- Job: the hard core of a soft mount under a drone's camera deck. It lets the screw be driven tight while the gel stays soft.
- From the frame's top face upward come a gel flange 4.6 mm thick when free, the 2 mm deck, and a gel ring 2.5 mm thick when free. A cap and an M3 screw close the stack.
- The gel flange has a bore of 6 mm.
- A full climb moves the deck by about 0.2 mm. Neither gel part may come loose at that.
- Constant vibration near 265 Hz.
- Nine to a craft, 900 a year.

The length is the whole design. Free, the stack measures 4.6 + 2 + 2.5 = 9.1 mm. I make the sleeve 8 mm long, which squeezes the gel by 1.1 mm, about 0.6 in the flange and 0.5 in the ring. Both stay well above the 0.2 mm that the deck moves, so neither lifts off. A 9 mm sleeve would leave only 0.1 mm to share.

The outside is 6 mm, to fill the gel's bore, and the hole is 3.2 mm for the M3 screw. That leaves a 1.4 mm wall to take the clamp load. A printed sleeve would creep under it and lose the setting, so this one is 6061 aluminium.

It is turned and drilled from bar, then faced to length, since that is the size that counts. The outer edges have 0.2 mm chamfers, so it enters the gel without cutting it.

CAD program (CadQuery, mm):

```python
"""Damper sleeve."""

import cadquery as cq

PLATE_T = 2
DECK_GAP = 4
M3_HOLE = 3.2
SLEEVE_D = 6
SLEEVE_EDGE = 0.2
GEL_WASHER_T = 2
SLEEVE_L = DECK_GAP + PLATE_T + GEL_WASHER_T


def make_damper_sleeve():
    return (
        cq.Workplane("XY")
        .circle(SLEEVE_D / 2)
        .extrude(SLEEVE_L)
        .edges("%CIRCLE")
        .chamfer(SLEEVE_EDGE)
        .faces(">Z")
        .workplane()
        .hole(M3_HOLE)
    )


result = make_damper_sleeve()
```
